- Backbone, feet and lower hull of an indoor quadcopter; 100,000 a year. Origin: table, centre; x aft.
- Motors: 7×16 mm, axes (±23.5, ±27), front faces z 19.4, two 0.8 mm leads below. Propellers: 31.5 across, z 23.
- Rotor guards: 36.9 mm rims on z 24; three loops each, 120° apart, bars 18.6 from the axis, below z 20.9.
- Upper shell: meets z 21; 3 mm bosses end at (0, ±12), z 16.8.
- Board: underside z 19.95, screws 1.4 mm at x −17.6, 19.8. Sockets hang through: 4.5×5.9 at (±5.25, ±13.45), 3.2×6.4 at (24.2, 0). Its barometer needs outside air.
- Battery cover: meets z 14.5; 3.5 mm spigots, (0, ±12).
- Sensor sleeves: 4×8 mm, 6.2 long, mouths x ±33.8, y ±26.3, upper axis z 21; one looks down at (−22.8, 0), long side along y.
- Lenses: 2.4 mm, (0, ±16.5).
- Load: 6.6 N up one foot.

Everything hangs on this piece, and its claws and cups must flex, so I mould it in PP in one shot.

The motor cups reach the table and serve as feet. In each, three crush ribs stand on a 6.8 mm circle, 0.2 under the can, and three claws reach over its front face with 0.2 mm to spare. Slots let the cup spring, and one runs out through the rim for the leads.

A ring of 34.6 mm bore clears the propeller by 1.55 mm all round. Three ramped nubs outside it catch the guard's loops by 0.7. Of the three struts, the one that meets the hull takes the foot load. Alone, at its worst section 15 mm out, it sees 6.6 × 15/(2.1 × 3.7²/6) = 21 MPa, below PP's yield of about 30.

The hull's floor is 0.9 mm thick. Collars rise from it to bear the board and centre the shell's bosses. Openings under the claws let the mould pull straight.

CAD program (build123d, mm):

```python
"""Frame."""

import functools
import math
from build123d import *

DRAFT = 1  # degrees, on all walls but those named below
LEAN = math.tan(math.radians(DRAFT))
ROTOR_X, ROTOR_Y = 23.5, 27
TWIST = 2  # struts and nubs are turned this far toward the hull
ROTORS = {  # x, y, direction of the strut that meets the hull, hand (1 is clockwise from above), first blade
    "front left": (-ROTOR_X, -ROTOR_Y, 60 + TWIST, 1, 60),
    "front right": (-ROTOR_X, ROTOR_Y, -60 - TWIST, -1, 26),
    "rear right": (ROTOR_X, ROTOR_Y, -120 + TWIST, 1, 2),
    "rear left": (ROTOR_X, -ROTOR_Y, 120 - TWIST, -1, -5),
}
ROTOR_SPOTS = [rotor[:2] for rotor in ROTORS.values()]
MOTOR_D = 7
MOTOR_L = 16
MOTOR_Z = 19.4  # the can's front face
MOTOR_WIRE = 0.8
SEAM = 21  # underside of the rings, top of the hull, rim of the canopy
RING_R, RING_WALL, RING_H = 18.5, 1.2, 3
BORE_R = RING_R - RING_WALL
RING_TOP = SEAM + RING_H
NUB_W, NUB_OUT = 0.9, 0.85  # three ramps on each ring, under which the guard's loops catch
STRUT_W, MAIN_STRUT_W = 1.6, 2.2
CUP_R, CUP_H, CUP_ROUND = 4.5, 15, 1.6
CUP_BORE, CUP_MOUTH = MOTOR_D + 0.1, MOTOR_D + 0.32  # half a degree of draft, clear of the 7 mm can
RIB_BORE, RIB_R, RIB_TOP = MOTOR_D - 0.2, 0.4, 13  # three round crush ribs hold the can, 0.2 tight at their tops and more below
CUP_FLOOR, LEDGE_R, LEDGE_W, LEDGE_Z = 0.9, 2.7, 1.4, MOTOR_Z - MOTOR_L
CUP_ROOM = [(0, CUP_FLOOR), (CUP_BORE / 2 - 0.03, CUP_FLOOR), (CUP_MOUTH / 2, CUP_H - 0.4)]
CUP_SLOT_W, CUP_SLOT_TOP, CUP_SLOT_IN = 3.2, 9.5, 3.1
CUP_SLIT_AT, CUP_SLIT_W = 1.75, 1.3  # one slot runs on through the rim beside its claw; the leads slide down it, and their plug stays outside
CLAW_W, CLAW_R, CLAW_H, CLAW_Z = 2, MOTOR_D / 2 - 0.7, 1.05, MOTOR_Z + 0.2  # three claws reach 0.3 onto the flat of the can's front face
PIP_D, PIP_H, PIP_AT, PIP_PITCH = 0.7, 0.2, 6.5, 1.7  # one pip on the blades and the main strut of a clockwise rotor, two on the others
STRUT_TOP = [(CUP_R - 0.4, CUP_H), (CUP_R + 0.3, CUP_H), (15, 18), (BORE_R, SEAM)]  # radius, height
STRUT_UNDER = [(RING_R - 0.1, SEAM), (18, 17.4), (17, 16.6), (CUP_R - 0.4, CUP_H - 2.2)]
CLIP_AT, CLIP_L, CLIP_W, CLIP_ROOF, CLIP_Z, CLIP_SLOT = 11.5, 1.8, 2.7, 12.8, 10.5, MOTOR_WIRE - 0.1  # the fork that pinches the motor's leads
MAIN_STRUT_UNDER = [
    (RING_R - 0.1, SEAM), (RING_R - 0.1, 15.2), (CLIP_AT + CLIP_L / 2 + 0.1, 13.6), (CLIP_AT + CLIP_L / 2, CLIP_Z),
    (CLIP_AT - CLIP_L / 2, CLIP_Z), (CLIP_AT - CLIP_L / 2 - 0.1, 13.1), (CUP_R - 0.4, CUP_H - 3.6)]
HULL_Z, HULL_WALL, HULL_DRAFT, HULL_ROUND = 14.5, 0.9, 5, 2.5
FLOOR_Z = HULL_Z + HULL_WALL
NOSE_X, NOSE_R, TAIL_X, WING_Y = -24.5, 8.3, 32.2, 24.8
HULL_SIDE = [(NOSE_X, NOSE_R), (-10, WING_Y), (10, WING_Y), (21, 10.2), (27.2, 6.2), (TAIL_X, 4.6)]
WEB_X, WEB_L, WEB_Y, WEB_H = -26.4, 4, 9.3, 2  # a square-ended web ties each front ring to the nose
AIR_L, AIR_W, AIR_Y = 12, 1.2, 7.9  # the barometer breathes through two slots over the cell's rounded edges
CLEAR_D = 1.6
SEAT_D = 3.2
SPIGOT_D = 3.5
COLLAR_D = 4.8
BOSS_Z = 16.8  # the two bosses under the wings stand on ledges in the hull's collars
SEAT_Z = BOSS_Z - HULL_WALL
BELLY_SCREWS = [(0, 12), (0, -12)]
END_SCREWS = [(-17.6, 0), (19.8, 0)]  # these clamp the board between the hull's collars and the canopy's bosses
LEAD_T = 0.5
SLEEVE_D = 4
SLEEVE_L = 6.2
EYE_PITCH = 4
END_REACH, SIDE_REACH = 33.8, 26.3  # mouths of the sleeves
LEVEL_EYES = [(0, END_REACH), (90, SIDE_REACH), (180, END_REACH), (270, SIDE_REACH)]  # tail, right, nose, left
RECEIVER_Z = SEAM - EYE_PITCH  # the level receivers look out under the rings
POD_WALL, POD_BACK, LEAD_IN = 0.8, 2.2, 0.3  # the hull bulges under each level sleeve, this far behind its mouth
DOWN_EYE_X = -22.8
BOARD_T = 0.8
BOARD_TOP = SEAM - LEAD_T / 2  # the level emitters' leads lie on it
BOARD_Z = BOARD_TOP - BOARD_T
END_SEAT_Z = BOARD_Z - HULL_WALL
LAMPS = [(0, 16.5), (0, -16.5)]
LENS_D = 2.4
MOTOR_SOCKET = (5.9, 4.5, 6, 2, 0.5, 0.75, -0.55, 2)  # JST PH, B2B-PH-K-S
BATTERY_SOCKET = (6.4, 3.2, 6, 3, 1, 1.2, 0, 6)  # BT2.0, with 1 mm bullets
MOTOR_SOCKET_X, MOTOR_SOCKET_Y, BATTERY_SOCKET_X = 5.25, 13.45, 24.2
WINDOW_PLAY = 0.3


def both_sides(side):
    """An outline from its +y half."""
    return [*side, *[(x, -y) for x, y in reversed(side)]][::-1]


def turned(profile):
    """A solid of revolution about Z from (radius, height) corners; a third number rounds that corner."""
    with BuildPart() as solid:
        with BuildSketch(Plane.XZ) as section:
            with BuildLine():
                Polyline(*[corner[:2] for corner in profile], close=True)
            make_face()
            for r, z, radius in (corner for corner in profile if len(corner) == 3):
                fillet(section.vertices().sort_by_distance((r, z, 0))[0], radius)
        revolve(axis=Axis.Z)
    return solid.part


def rotor_places():
    """Each rotor's axis on the floor, with x along the strut that meets the hull."""
    return [Location((x, y, 0), strut) for x, y, strut, *_ in ROTORS.values()]


def notches():
    """The four notches in the hull's rim, with a lead-in, that the level sleeves drop into."""
    r = SLEEVE_D / 2
    side = [(r, RECEIVER_Z), (r + EYE_PITCH * LEAN, SEAM - LEAD_IN), (r + LEAD_IN, SEAM)]
    with BuildPart() as seats:
        for turn, reach in LEVEL_EYES:
            with BuildSketch(Plane.YZ.rotated((0, 0, turn)).offset(reach + 1)):
                with BuildLine():
                    Polyline(*side, *[(-y, z) for y, z in reversed(side)])
                    ThreePointArc((-r, RECEIVER_Z), (0, RECEIVER_Z - r), (r, RECEIVER_Z))
                make_face()
            extrude(amount=-SLEEVE_L - 1 - WINDOW_PLAY)
    return seats.part


def hull_body(inset):
    """The hull's outside, or with an inset the room in it. The rings' bores scallop its sides."""
    depth, lean = SEAM - HULL_Z - inset, math.tan(math.radians(2 * DRAFT))
    with BuildPart() as hull:
        with BuildSketch(Plane.XY.offset(SEAM)) as plan:
            Polygon(*both_sides(HULL_SIDE), align=None)
            with Locations((NOSE_X, 0)):
                Circle(NOSE_R)
            fillet([v for v in plan.vertices() if abs(v.Y) > 1], HULL_ROUND + 1)
            if inset:
                offset(amount=-inset)
        extrude(amount=-depth, taper=HULL_DRAFT)
        fillet(hull.edges().group_by(Axis.Z)[0], HULL_ROUND - inset)
        r, low, flare = (RING_R, FLOOR_Z, 0.6) if inset else (BORE_R, HULL_Z, 1.5)
        foot = r + (SEAM - low) * lean
        with Locations(*ROTOR_SPOTS):
            add(turned([(0, SEAM + 1), (0, low - 1), (foot + flare, low - 1), (foot + flare, low), (foot, low + flare), (r, SEAM), (r, SEAM + 1)]), mode=Mode.SUBTRACT)
    return hull.part


def strut(width, under):
    """One strut along +x, from the cup to the ring."""
    with BuildPart() as bar:
        with BuildSketch(Plane.XZ):
            Polygon(*(STRUT_TOP + under)[::-1], align=None)
        extrude(amount=width, both=True)
        with BuildSketch(Plane.XY.offset(SEAM)):
            Rectangle(3 * RING_R, width + 0.1)
        extrude(amount=-SEAM, taper=DRAFT, mode=Mode.INTERSECT)
    return bar.part


def cup_room():
    """The motor's seat: a bore with a lead-in, three crush ribs, and three ledges that leave room for the leads under the can."""
    rib = turned([(0, CUP_FLOOR), (RIB_R + (RIB_TOP - CUP_FLOOR) * LEAN * 0.55, CUP_FLOOR), (RIB_R, RIB_TOP), (0, RIB_TOP + 2)])
    with BuildPart() as room:
        add(turned([*CUP_ROOM, (CUP_MOUTH / 2 + 0.12, CUP_H), (0, CUP_H)]))
        with BuildSketch(Plane.XY.offset(CUP_FLOOR)):
            with PolarLocations(CUP_R, 3):
                Rectangle(2 * (CUP_R - LEDGE_R), LEDGE_W)
        extrude(amount=LEDGE_Z - CUP_FLOOR, taper=2 * DRAFT, mode=Mode.SUBTRACT)
        with PolarLocations(RIB_BORE / 2 + RIB_R, 3):
            add(rib, mode=Mode.SUBTRACT)
    return room.part


def sector(profile, width):
    """The part of a turned profile that lies along +x, so wide at the floor and narrowing upward."""
    with BuildPart() as part:
        with BuildSketch():
            Rectangle(2 * CUP_R, width, align=(Align.MIN, Align.CENTER))
        extrude(amount=SEAM + 1, taper=DRAFT / 2)
        add(turned(profile), mode=Mode.INTERSECT)
    return part.part


def claw():
    """A finger on the cup's rim, backed by a rib down to its slot. To change a motor, the three are spread and the can is pushed from below."""
    inner, top = CUP_MOUTH / 2 - 0.04, CLAW_Z + CLAW_H
    return sector([(inner, CUP_SLOT_TOP), (CUP_R + 0.1, CUP_SLOT_TOP), (CUP_R + 0.15, CUP_H), (CUP_R - 0.05, top), (inner, top), (CLAW_R, CLAW_Z + 0.2), (CLAW_R, CLAW_Z), (inner, CLAW_Z)], CLAW_W + 0.3)


def claw_way():
    """The opening from the cup's floor up to a claw, for the steel that forms its underside and for a pin that pushes the motor out."""
    return sector([(2, 0), (CUP_MOUTH / 2 + 0.16, 0), (CUP_MOUTH / 2 - 0.02, CLAW_Z), (2.2, CLAW_Z)], CLAW_W + 0.3)


def pips(hand):
    """Radii of the pips that match a propeller to its place."""
    return [PIP_AT + k * PIP_PITCH for k in range(1 if hand > 0 else 2)]


@functools.cache
def duct(hand):
    """A ring with its three nubs, three struts and the motor's cup, which is also the foot. The slit for the leads faces the wing."""
    lean = RING_H * LEAN
    with BuildPart() as part:
        with BuildSketch(Plane.XY.offset(SEAM)):  # the fork stands a little proud of its strut's sides
            with Locations((CLIP_AT, 0)):
                Rectangle(CLIP_L + 0.6, 2 * CLIP_W)
        extrude(amount=-SEAM, taper=DRAFT / 2)
        add(strut(CLIP_W, MAIN_STRUT_UNDER), mode=Mode.INTERSECT)
        add(strut(MAIN_STRUT_W, MAIN_STRUT_UNDER))
        add(turned([(BORE_R, SEAM), (RING_R, SEAM), (RING_R - lean, RING_TOP), (BORE_R + lean, RING_TOP)]))
        for turn in (60, 180, 300):
            with BuildSketch(Plane.XZ.rotated((0, 0, turn))):
                Polygon((RING_R - 0.3, SEAM), (RING_R + NUB_OUT, SEAM), (RING_R + NUB_OUT, SEAM + 0.6), (RING_R - 0.3, RING_TOP), align=None)
            extrude(amount=NUB_W / 2, both=True)
        (r0, z0), (r1, z1) = STRUT_TOP[1:3]
        with Locations(*[(r, 0, z0 + (z1 - z0) * (r - r0) / (r1 - r0)) for r in pips(hand)]):
            Cylinder(PIP_D / 2, 3 * PIP_H)
        with BuildSketch(Plane.YZ.offset(CLIP_AT)):  # the two leads lie one above the other in a plain drafted slot with a flared mouth
            half = CLIP_SLOT / 2
            side = [(half + 0.15, CLIP_Z - 0.1), (half + (CLIP_ROOF - CLIP_Z) * LEAN / 2, CLIP_Z + 0.4), (half, CLIP_ROOF)]
            Polygon(*side, *[(-y, z) for y, z in reversed(side)], align=None)
        extrude(amount=CLIP_L / 2 + 0.4, both=True, mode=Mode.SUBTRACT)
        with PolarLocations(0, 2, 120, 240):
            add(strut(STRUT_W, STRUT_UNDER))
        add(turned([(0, 0), (CUP_R - CUP_H * LEAN * 0.6, 0, CUP_ROUND), (CUP_R, CUP_H), (0, CUP_H)]))
        add(cup_room(), mode=Mode.SUBTRACT)
        with PolarLocations(0, 3, 60):
            add(claw())
            add(claw_way(), mode=Mode.SUBTRACT)
        # three slots let the cup spring and cool the can
        for turn in (60, 180, 300):
            with BuildSketch(Plane.YZ.rotated((0, 0, turn)).offset(CUP_SLOT_IN)) as slot:
                Trapezoid(CUP_SLOT_W + 0.2, CUP_SLOT_TOP, 90 - DRAFT, align=(Align.CENTER, Align.MIN))
                fillet(slot.vertices().group_by(Axis.Y)[-1], 1)
            extrude(amount=2, mode=Mode.SUBTRACT)
        with BuildSketch(Plane.YZ.rotated((0, 0, -hand * 60)).offset(CUP_SLOT_IN - 0.6)):
            with Locations((hand * CUP_SLIT_AT, 0)):
                Trapezoid(CUP_SLIT_W, CUP_H, 90 - DRAFT / 2, align=(Align.CENTER, Align.MIN))
            with Locations((hand * CUP_SLIT_AT / 2, CUP_SLOT_TOP)):
                Rectangle(CUP_SLIT_AT, CUP_SLIT_W, align=(Align.CENTER, Align.MAX))
        extrude(amount=2.6, mode=Mode.SUBTRACT)
    return part.part


def socket_places():
    """The four motor sockets, in the order of ROTORS, then the battery's: on the board's underside, looking down."""
    motors = [Location((math.copysign(MOTOR_SOCKET_X, x), math.copysign(MOTOR_SOCKET_Y, y), BOARD_Z), -90 if y > 0 else 90) for x, y in ROTOR_SPOTS]
    return [*motors, Location((BATTERY_SOCKET_X, 0, BOARD_Z), -90)]


with BuildPart() as frame:
    add(hull_body(0))
    for turn, reach in LEVEL_EYES:  # pods under the sleeves
        with BuildSketch(Plane.YZ.rotated((0, 0, turn)).offset(reach - POD_BACK)):
            with Locations((0, RECEIVER_Z)):
                Circle(SLEEVE_D / 2 + POD_WALL)
        extrude(amount=POD_BACK - SLEEVE_L - HULL_WALL)
    with BuildSketch(Plane.XY.offset(SEAM)):
        with Locations((WEB_X, 0)):
            Rectangle(WEB_L, 2 * WEB_Y, align=(Align.MIN, Align.CENTER))
    extrude(amount=-WEB_H, taper=DRAFT)
    add(hull_body(HULL_WALL), mode=Mode.SUBTRACT)
    for place, (*_, hand, _) in zip(rotor_places(), ROTORS.values()):
        add(place * duct(hand))
    add(notches(), mode=Mode.SUBTRACT)
    # openings in the floor for the sockets, the barometer's air, the lenses and the sleeve that looks down
    with BuildSketch(Plane.XY.offset(HULL_Z)):
        for size, place in zip([MOTOR_SOCKET] * 4 + [BATTERY_SOCKET], socket_places()):
            with Locations(Location((place.position.X, place.position.Y), place.orientation.Z)):
                RectangleRounded(size[0] + 2 * WINDOW_PLAY, size[1] + 2 * WINDOW_PLAY, WINDOW_PLAY)
        with GridLocations(0, 2 * AIR_Y, 1, 2):
            SlotOverall(AIR_L, AIR_W)
    extrude(amount=2 * HULL_WALL, mode=Mode.SUBTRACT)
    with BuildSketch(Plane.XY.offset(FLOOR_Z - LEAD_IN)) as holes:
        with Locations(*LAMPS):
            Circle(LENS_D / 2 + 0.1)
        with Locations((DOWN_EYE_X, 0)):
            SlotCenterToCenter(EYE_PITCH, SLEEVE_D + 2 * WINDOW_PLAY, 90)
    extrude(holes.sketch, amount=LEAD_IN, taper=-35, mode=Mode.SUBTRACT)
    extrude(holes.sketch, amount=-HULL_WALL, mode=Mode.SUBTRACT)
    # under the wings each screw clamps a ledge between the canopy's boss and the belly cover's spigot; these collars centre the bosses and bear the board
    ledge, socket_r = [(CLEAR_D / 2, SEAT_Z), (CLEAR_D / 2, BOSS_Z)], SPIGOT_D / 2 + 0.1
    with Locations(*BELLY_SCREWS):
        add(turned([(0, HULL_Z), (COLLAR_D / 2 + 0.2, HULL_Z), (COLLAR_D / 2, BOARD_Z), (0, BOARD_Z)]))
        mouth = [(SEAT_D / 2, BOSS_Z), (SEAT_D / 2 + 0.06, BOARD_Z - 0.3), (SEAT_D / 2 + 0.2, BOARD_Z), (0, BOARD_Z)]
        add(turned([(0, HULL_Z), (socket_r, HULL_Z), (socket_r, SEAT_Z), *ledge, *mouth]), mode=Mode.SUBTRACT)
    # at nose and tail the board lies on two collars with the screws' heads sunk in them; the tail's bears it under the switch and beside the battery's socket
    with Locations(*END_SCREWS):
        add(turned([(0, HULL_Z), (COLLAR_D / 2, HULL_Z), (COLLAR_D / 2 - 0.1, BOARD_Z), (0, BOARD_Z)]))
        add(turned([(0, HULL_Z), (SEAT_D / 2, HULL_Z), (SEAT_D / 2 - 0.08, END_SEAT_Z), (CLEAR_D / 2, END_SEAT_Z), (CLEAR_D / 2, BOARD_Z), (0, BOARD_Z)]), mode=Mode.SUBTRACT)

result = frame.part
```
